The laser head spins at 300 rpm on top of the robot. This is the fixed part under it, which carries bearing, motor and the fixed power coil. We build 60,000 a year.

Datum: head axis and floor; −x is ahead.

- Top shell: four bosses end at z 66.5, at (±24, ±34.5), with pilots for 2.6 mm screws driven from below.
- Dust bin: its lid passes at z 61.7.
- Bearing: 25 × 37 × 7 mm, underside at z 65.3.
- Coil: 20 mm across, 3.5 mm high, underside at z 66.3, with a thin lead going ahead.
- Motor: 24.4 mm can, hanging at x −48, with two M2.5 holes 17 mm apart and a 6.2 mm boss.
- Head: its bearing cup fills radius 20.5 mm and its belt rim starts at 24.1 mm; both reach down to about z 65.3. Its light barrier, which stands at +y when the head looks straight ahead, has a 2 mm slot at radius 22.1 mm, z 69.8 to 72.6.

From marks on your part the barrier must read speed, and angle from straight ahead, at least every 30°.

Only 4.8 mm lies between the bin's lid and the shell's bosses, so the base is a flat 2 mm plate with its underside at z 62.3. Four raised screw posts have wells, so that the heads don't hang down toward the bin. It is moulded in ABS, which holds the 48 mm from head to motor and forms the fine teeth directly.

A hollow spigot carries the bearing. It is 24.88 mm across, straight for 2.8 mm and then tapered, and the ring is bonded on. The coil sits inside the spigot on a ledge, and its lead runs in a groove 1 mm deep under the plate, clear of the bin.

Between the head's cup and belt rim stands a ring 1.2 mm thick, with at least 1 mm on either side. It carries 15 teeth, one every 24°. Fourteen are 4.6 mm wide, about half the pitch. One is only 2.3 mm wide and marks straight ahead; it stands at +y, where the barrier then is. So a single light barrier gives both speed and angle. All of it draws up or down, without slides.

CAD program (build123d, mm):

```python
"""Lidar base."""

import math
from functools import cache
from build123d import *

WALL = 2
DRAFT, LEAD_IN = 0.6, 1.5
CLEAR = {2.2: 2.5, 2.5: 2.8, 2.6: 2.9}
SIDES = (-1, 1)  # left, right
BOND = 0.12  # play of the moulded seats in which ball bearings are bonded
MOTOR_HOLES = 17
LIDAR_Z = 62.3
LIDAR_SPAN = 48
LIDAR_BEARING_Z = 65.3
TABLE_Z = 73
TABLE_R = 28.5
LIDAR_SCREWS, LIDAR_SEAT, LIDAR_WELL = [(a * 24, b * 34.5) for a in SIDES for b in SIDES], 66.5, 64.6
RING_R, RING_T, RING_TOP, TOOTH_TOP, RING_TEETH, TOOTH_W, INDEX_W = 22.1, 1.2, 69.4, 71.9, 15, 4.6, 2.3  # the narrow tooth marks straight ahead
ADD = Mode.ADD
CUT = Mode.SUBTRACT


def polar(r, angle, about=(0, 0)):
    return about[0] + r * math.cos(math.radians(angle)), about[1] + r * math.sin(math.radians(angle))


MOTOR_SCREWS = [(0, s * MOTOR_HOLES / 2) for s in SIDES]


def rect(x0, x1, y0, y1, r=0):
    with BuildSketch() as s:
        with Locations(((x0 + x1) / 2, (y0 + y1) / 2)):
            RectangleRounded(abs(x1 - x0), abs(y1 - y0), r) if r else Rectangle(abs(x1 - x0), abs(y1 - y0))
    return s.sketch


def panel(w, h, r=0, at=(0, 0)):
    return rect(at[0] - w / 2, at[0] + w / 2, at[1] - h / 2, at[1] + h / 2, r)


def disc(d, *centres):
    with BuildSketch() as s:
        with Locations(*(centres or [(0, 0)])):
            Circle(d / 2)
    return s.sketch


def outline(*corners):
    """A closed outline; a corner given as (middle, end) is reached by an arc."""
    here, edges = corners[0], []
    for step in (*corners[1:], corners[0]):
        if isinstance(step[0], tuple):
            edges.append(Edge.make_three_point_arc(here, *step))
            here = step[1]
        elif math.dist(here, step) > 1e-6:
            edges.append(Edge.make_line(here, step))
            here = step
    with BuildSketch() as s:
        add(Face(Wire(edges)))
    return s.sketch


def lobes(*circles):
    """The outline of a band drawn round circles (x, y, r), which are listed anticlockwise."""
    ways = [math.degrees(math.atan2(b[1] - a[1], b[0] - a[0]) - math.acos((a[2] - b[2]) / math.dist(a[:2], b[:2]))) for a, b in zip(circles, circles[1:] + circles[:1])]
    corners = []
    for (x, y, r), come, go in zip(circles, ways[-1:] + ways, ways):
        corners += [polar(r, come, (x, y)), (polar(r, come + (go - come) % 360 / 2, (x, y)), polar(r, go, (x, y)))]
    return outline(*corners)


def prism(sketch, z0, z1, draft=0, on=Plane.XY):
    """Solids from the sketch at z0 to z1, which narrow toward z1 by the draft."""
    solids = []
    for face in [f for s in (sketch if isinstance(sketch, list) else [sketch]) for f in s.faces()]:
        face, rise = face if face.normal_at().Z > 0 else -face, Vector(0, 0, abs(z1 - z0))
        solid = Solid.extrude_taper(face, rise, draft) if draft else Solid.extrude(face, rise)
        solids.append((solid if z1 > z0 else solid.mirror(Plane.XY)).moved(on.location * Pos(0, 0, z0)))
    return solids


def pad(sketch, z0, z1, draft=DRAFT, on=Plane.XY, mode=ADD):
    add(prism(sketch, z0, z1, draft, on), mode=mode)


def pocket(sketch, z0, z1, draft=DRAFT, on=Plane.XY):
    pad(sketch, z0, z1, draft, on, CUT)


def posts(centres, d, z0, z1, draft=DRAFT, on=Plane.XY, mode=ADD):
    """Round bosses of diameter d at z0."""
    h, way = abs(z1 - z0), (0, 0, math.copysign(1, z1 - z0))
    seats = [Plane((*c, z0), x_dir=(1, 0, 0), z_dir=way) for c in centres]
    solids = [Solid.make_cone(d / 2, d / 2 - h * math.tan(math.radians(draft)), h, s) if draft else Solid.make_cylinder(d / 2, h, s) for s in seats]
    add([s.moved(on.location) for s in solids], mode=mode)


def holes(centres, d, z0, z1, draft=0, on=Plane.XY):
    posts(centres, d, z0, z1, draft, on, CUT)


def flat(place, point=(0, 0)):
    return tuple((place * Pos(*point)).position)[:2]


ORIGIN = [(0, 0)]
LIDAR_MOTOR = Pos(-LIDAR_SPAN, 0)


@cache
def make_lidar_base():
    plate = LIDAR_Z + WALL
    with BuildPart() as p:
        corners = [(*LIDAR_SCREWS[k], 5) for k in (0, 2, 3, 1)]
        pad(lobes((-LIDAR_SPAN, 0, 13.5), *corners[:2], (0, 0, 32), *corners[2:]), LIDAR_Z, plate, 0)
        posts(LIDAR_SCREWS, 8.4, plate, LIDAR_SEAT)
        holes(LIDAR_SCREWS, 5.4, LIDAR_Z, LIDAR_WELL, DRAFT)
        holes(LIDAR_SCREWS, CLEAR[2.6], LIDAR_WELL, LIDAR_SEAT)
        # spigot for the 6805 bearing; the fixed coil sits inside it
        posts(ORIGIN, 27.8, plate, LIDAR_BEARING_Z, 5)
        posts(ORIGIN, 25 - BOND, LIDAR_BEARING_Z, LIDAR_BEARING_Z + 2.8, 0)
        posts(ORIGIN, 25 - BOND, LIDAR_BEARING_Z + 2.8, LIDAR_BEARING_Z + 6.4, LEAD_IN)
        chamfer(p.edges().sort_by(Axis.Z)[-1], 0.4)
        holes(ORIGIN, 21, TABLE_Z, plate + 2, DRAFT)
        holes(ORIGIN, 17, plate + 2, LIDAR_Z, DRAFT)
        pocket(rect(-LIDAR_SPAN + 14, 0, -1.5, 1.5), LIDAR_Z, LIDAR_Z + 1, 0)  # groove for the coil's lead
        # the toothed ring from which the head reads its bearing and its speed
        ring = prism(disc(2 * RING_R + RING_T) - disc(2 * RING_R - RING_T), plate, TOOTH_TOP, DRAFT)[0]
        teeth = [Rot(0, 0, 90 + k * 360 / RING_TEETH) * panel(6, TOOTH_W if k else INDEX_W, at=(RING_R, 0)) for k in range(RING_TEETH)]
        add([ring & s for s in prism(teeth, RING_TOP, TOOTH_TOP, DRAFT) + prism(disc(2 * TABLE_R), plate, RING_TOP)])
        holes([flat(LIDAR_MOTOR)], 6.4, LIDAR_Z, plate)
        holes([flat(LIDAR_MOTOR, s) for s in MOTOR_SCREWS], CLEAR[2.5], LIDAR_Z, plate)
    return p.part


result = make_lidar_base()
```
